This piece is the socket for a crawler's tether plug and also the joint that lets the tether swing up when the vehicle hangs in a shaft. Build 200 a year.

Distances run rearward from the pivot axis.
- It hangs between two lugs 35.6 mm apart, on two 10 mm shoulder screws with M8 threads. A flat wall stands 17 mm in front of the pivot.
- It swings from level to 90 degrees upward and must not drop below level.
- Plug: 22 mm sealed spigot reaching in to 30.2 mm; 30 mm collar from 40 to 45 mm; coupling nut M32 × 1.5 from 45 to 53 mm; 2 mm key pin, 13.2 mm off the axis at the top, reaching in to 29 mm.
- Contact insert 16 × 10 mm, face at 30 mm, with a 3 mm lug in line with the pin.
- A sealed cable entry, M10 × 1, leaves downward at 11 mm.
- Pull 1,500 N; water at 1 bar.
- The socket's dust cap needs a place for its lanyard.

The plug decides the size. Its M32 thread needs a barrel of about 42 mm, and then the pull is a small matter: under 3 MPa beside the collar's recess. So 6061-T6 will do. Socket bores and thread are turned, and barrel and tongue are milled.

The tongue is 35 mm wide, with 0.3 mm to each lug, and has an M8 thread in each side. No pin crosses the middle, so the wires have a 14 mm room behind the insert, down to the cable entry.

The nose makes the stop. Its lowest 7 mm reach 17 mm forward to the flat wall. Their lower corner is square, and they bear on the wall when level and turn down and away from it as the tether swings up. The rest of the nose, from 10 mm below the pivot's height, and the top of the tongue stand back at 16.5 mm from the pivot axis, with a 16.5 mm radius about the pivot between them, so they keep 0.5 mm from the wall all the way up. At 17 mm the gap would be nil all the way up, and nil at the tongue's top at 90 degrees, so a tenth of a millimetre too much would make it bind. The stop sits low because there a tenth too much holds the tether only 0.6 degrees above level; at the pivot's height it would be 6 degrees.

The hole for the key pin and the notch for the insert's lug are cut in one set-up, so plug and contacts stay in line. A rib on each side has an M3 thread for the cap's lanyard.

The model, in build123d:

```python
"""Swivel."""

import math
from dataclasses import dataclass
from build123d import *

LEAD_IN = 0.5  # chamfer of bores and shaft ends
RING_LEAD = 0.8  # at 30 degrees, where an O-ring enters a bore
PITCH = {1.6: 0.35, 2: 0.4, 2.5: 0.45, 3: 0.5, 4: 0.7, 5: 0.8, 6: 1, 8: 1.25}  # ISO 261, coarse
SWIVEL_D, SWIVEL_FLAT, SWIVEL_END, TONGUE_HALF, TONGUE_R = 42, 19, 54, 17.5, 17
TONGUE_CLEAR, STOP_DROP = 16.5, 10  # nose and top pass the wall at 17; the stop starts this far below the pivot
SWIVEL_LEAD = 11
SWIVEL_ROOM = (14, 8)
COUPLING_D = 32
COLLAR = (40, 45)
SEAL_BORE = (22, 30)
INSERT = (16, 10)
PLUG_KEY = (2, 14)
PLUG_KEY_R = 13.2
PLUG_KEY_SEAT = 3
INSERT_KEY = (3, 2.5)
SWIVEL_RIB = (9, 24.5, 23.5)
RIB_SCREW_Y = 20.5
UP = (0, 0, 1)
DOWN = (0, 0, -1)
FORE = (1, 0, 0)
LEFT = (0, 1, 0)


@dataclass(frozen=True)
class Hole:
    """A drilled, tapped, reamed, bored or flat plunged hole from at along way; head and sink give a counterbore, head alone a countersink; ring: an O-ring enters it."""

    kind: str
    at: tuple
    way: tuple
    d: float
    depth: float
    through: bool = False
    pitch: float = 0
    head: float = 0
    sink: float = 0
    ring: bool = False

    @property
    def lead(self):
        """Chamfer of the mouth."""
        return RING_LEAD if self.ring else {"bore": LEAD_IN, "ream": 0.3 * (self.d > 2)}.get(self.kind, 0)

    @property
    def pilot(self):
        """Diameter and depth of the drill."""
        if self.kind == "tap":
            return round(self.d - self.pitch + 0.01, 1), self.depth + 1.6 * self.pitch
        return (round(self.d - 0.2, 1) if self.d < 13 else round(self.d) - 0.5, self.depth + 1) if self.kind == "ream" else (self.d, self.depth)


def tapped(d, depth, way, points, through=False, pitch=None):
    return [Hole("tap", p, way, d, depth, through, pitch or PITCH[d]) for p in points]


def drilled(d, depth, way, points, through=True):
    return [Hole("drill", p, way, d, depth, through) for p in points]


def both_sides(holes):
    """The holes, and their mirror images in the centre plane."""
    flip = lambda v: (v[0], -v[1], v[2])
    return [*holes, *(Hole(h.kind, flip(h.at), flip(h.way), h.d, h.depth, h.through, h.pitch, h.head, h.sink, h.ring) for h in holes)]


RIB_HOLES = tapped(3, 7.5, UP, [(0, s * RIB_SCREW_Y, SWIVEL_RIB[2]) for s in (-1, 1)])  # their screws take the lanyard of the socket's dust cap
SWIVEL_KEY_HOLES = drilled(PLUG_KEY[0] + 0.1, PLUG_KEY[1] - PLUG_KEY_SEAT + 0.5, DOWN, [(PLUG_KEY_R, 0, COLLAR[0])], False)
INSERT_NOTCH = lambda z, way: [Hole("plunge", (INSERT[0] / 2, 0, z), way, INSERT_KEY[0], INSERT_KEY[1] + 0.2)]
SWIVEL_NOTCH = INSERT_NOTCH(SEAL_BORE[1], DOWN)
SWIVEL_HOLES = [
    *SWIVEL_KEY_HOLES, *RIB_HOLES, *both_sides(tapped(8, 10, LEFT, [(0, -TONGUE_HALF, 0)])), *tapped(10, 12.5, FORE, [(-TONGUE_R, 0, SWIVEL_LEAD)], True, 1)]


def outline(*points):
    """A face through (u, v) or (u, v, size): a positive size rounds that corner, a negative one chamfers it."""
    spots, runs = [Vector(*p[:2]) for p in points], []
    for k, point in enumerate(points):
        here, size = spots[k], point[2] if len(point) > 2 else 0
        back, on = (spots[k - 1] - here).normalized(), (spots[(k + 1) % len(spots)] - here).normalized()
        half = math.radians(back.get_angle(on)) / 2
        reach = size / math.tan(half) if size > 0 else -size
        crown = [here + (back + on).normalized() * (size / math.sin(half) - size)] if size > 0 else []
        runs.append([here + back * reach, *crown, here + on * reach])
    edges = []
    for run, following in zip(runs, runs[1:] + runs[:1]):
        if len(run) == 3:
            edges.append(Edge.make_three_point_arc(*run))
        edges += [Edge.make_line(a, b) for a, b in ([] if len(run) == 3 else [run]) + [(run[-1], following[0])] if (a - b).length > 1e-6]
    face = Face(Wire(edges))
    return face if face.normal_at().Z > 0 else -face


def section(*points):
    """The half section (radius, z) of a turned piece."""
    return Plane.XZ * outline(*points)


def hole_section(h):
    r, (drill, deep) = h.d / 2, h.pilot
    if h.head and h.kind == "tap":
        mouth = [(h.head / 2 + 0.3, 0), (h.head / 2, 0.3), (h.head / 2, h.sink), (r, h.sink)]
    elif h.head:
        mouth = [(h.head / 2, 0), (h.head / 2, h.sink), (r, h.sink)] if h.sink else [(h.head / 2, 0), (r, h.head / 2 - r)]
    else:
        mouth = [(r + h.lead, 0), (r, h.lead * (math.sqrt(3) if h.ring else 1))] if h.lead else [(r, 0)]
    if h.through or h.kind in ("bore", "plunge"):
        return [(0, 0), *mouth, (r, h.depth + h.through), (0, h.depth + h.through)]
    step = [(r, h.depth), (drill / 2, h.depth)] if drill < h.d else []
    return [(0, 0), *mouth, *step, (drill / 2, deep), (0, deep + drill / 2 * math.tan(math.radians(20)))]


def hole_solid(h):
    return Solid.revolve(section(*hole_section(h)), 360, Axis.Z).moved(Location(Plane(h.at, z_dir=h.way)))


def cut(holes):
    for kind in ("bore", "plunge", "drill", "ream", "tap"):
        if some := [hole_solid(h) for h in holes if h.kind == kind]:
            add(some, mode=Mode.SUBTRACT)


def barrel_outline():
    """Round, with a flat above and below and a rib on each side."""
    width, reach, _ = SWIVEL_RIB
    with BuildSketch() as barrel:
        Circle(SWIVEL_D / 2)
        Rectangle(2 * SWIVEL_FLAT, 2 * SWIVEL_D, mode=Mode.INTERSECT)
        RectangleRounded(width, 2 * reach, 1)
        fillet([v for v in barrel.vertices() if abs(abs(v.X) - width / 2) < 0.01 and abs(v.Y) < SWIVEL_D / 2], 3.2)
    return barrel.sketch


r, thread, (seal, floor), (pocket, long), (room, deep) = SWIVEL_D / 2, COUPLING_D / 2, SEAL_BORE, INSERT, SWIVEL_ROOM
with BuildPart() as swivel:  # along z from the pivot; +x is up in the product
    with BuildSketch(Plane.XZ):  # the tongue; the square lower corner of its nose is the stop
        add(outline(
            (-TONGUE_R, SWIVEL_RIB[2]), (-TONGUE_R, -TONGUE_R), (-STOP_DROP, -TONGUE_R), (-STOP_DROP, -TONGUE_CLEAR),
            (TONGUE_CLEAR, -TONGUE_CLEAR, TONGUE_CLEAR), (TONGUE_CLEAR, SWIVEL_RIB[2])))
    extrude(amount=TONGUE_HALF, both=True)
    Cylinder(r, 2 * SWIVEL_END, mode=Mode.INTERSECT)
    extrude(Pos(0, 0, SWIVEL_RIB[2]) * barrel_outline(), SWIVEL_END - SWIVEL_RIB[2], dir=UP)
    revolve(section(
        (0, SWIVEL_END), (thread, SWIVEL_END), (thread, COLLAR[1]), (thread + 0.2, COLLAR[1]), (thread + 0.2, COLLAR[0]), (seal / 2 + RING_LEAD, COLLAR[0]),
        (seal / 2, COLLAR[0] - RING_LEAD * math.sqrt(3)), (seal / 2, floor), (pocket / 2, floor), (pocket / 2, floor - long), (room / 2, floor - long), (room / 2, deep),
        (0, deep - room / 2 * math.tan(math.radians(20)))), Axis.Z, mode=Mode.SUBTRACT)
    cut(SWIVEL_HOLES + SWIVEL_NOTCH)

result = swivel.part
```
